A welded tugger AGV frame needs a cross wall between its drive bay and its tow-pin bay. The side plates' inner faces are 410.5 mm apart, and the wall may reach from 35 mm above the floor to the lid's underside at 287 mm. The side plates are 4.76 mm thick, and each has two slots for 20 mm tabs, centred 70 and 240 mm above the floor. A horizontal plate that carries the drive unit meets the wall's front face between 205.4 and 211.8 mm height and may load it with up to 340 N. Along each side plate runs a lid rail 26 mm wide, its underside at 282 mm. A cable loom passes at each side, 178 mm from the centre line and 236 mm high, through a grommet for a 34 mm hole. The drive unit swings 14 mm in front of the wall. Each year 200 are built.

With a drive unit turning 14 mm away, the wall has to stay flat, without flanges or beads on that side. The load lies in its plane, where 3.04 mm S235 is ample. It is laser cut, brushed along its edges and welded in, with two 20 mm tabs on each side to locate it.

The upper corners are cut away to 173 mm from the centre line, so the lid rails run through with 6 mm to spare. The top edge stops 1 mm below the lid, which then rests on its rails and not on the wall. Two 34 mm holes take the loom grommets. A 260 × 100 mm window with 25 mm corners opens the middle, below the line where the horizontal plate is welded, and saves 0.6 kg.

The part in CadQuery (millimetres):

```python
"""Pin bulkhead, drawn flat: x runs from the vehicle's centre line, y is the height above the floor, and the rear face lies on z = 0."""

import cadquery as cq

T_WALL = 3.04
T_FRAME = 4.76
T_PLATE = 6.35
T_PAD = 9.53
GAP = 1  # seam round lids
EDGE_BREAK = 0.3
TAB = 20
HALF = 210
DECK = 290
INNER = HALF - T_FRAME
SKIRT = 35
LID_Z = DECK - T_WALL
RAIL_W = 26
LOOM_X = 178
LOOM_HOLE = 34
LOOM_REAR_Z = 236
WALL_TABS = (70, 240)
BOTH = (-1, 1)


def mirrored(corners):
    """The whole outline from its right half."""
    return corners + [(-x, y) for x, y in corners[::-1]]


def bulkhead():
    """A cross wall, with its corners cut away under the rails."""
    low = DECK - T_PLATE - T_PAD - 6
    notch_x = INNER - RAIL_W - 6
    corners = [(INNER, SKIRT), (INNER, low), (notch_x, low), (notch_x, LID_Z - GAP)]
    inside_corners = cq.selectors.BoxSelector(
        (-notch_x - 1, low - 1, 0), (notch_x + 1, low + 1, T_WALL)
    )
    return (
        cq.Workplane("XY")
        .polyline(mirrored(corners))
        .close()
        .extrude(T_WALL)
        .edges("|Z")
        .edges(inside_corners)
        .fillet(3)
    )


# Tabs through the side plates
tabs = (
    cq.Workplane("XY")
    .pushPoints([(0, y) for y in WALL_TABS])
    .rect(2 * HALF, TAB)
    .extrude(T_WALL)
)

window = (
    cq.Workplane("XY")
    .center(0, 120)
    .rect(260, 100)
    .extrude(T_WALL)
    .edges("|Z")
    .fillet(25)
)

loom_holes = (
    cq.Workplane("XY")
    .pushPoints([(s * LOOM_X, LOOM_REAR_Z) for s in BOTH])
    .circle(LOOM_HOLE / 2)
    .extrude(T_WALL)
)

# The cut edges are broken on both faces, all but the round holes
result = (
    bulkhead()
    .union(tabs)
    .cut(window)
    .faces("|Z")
    .edges()
    .chamfer(EDGE_BREAK)
    .cut(loom_holes)
)
```
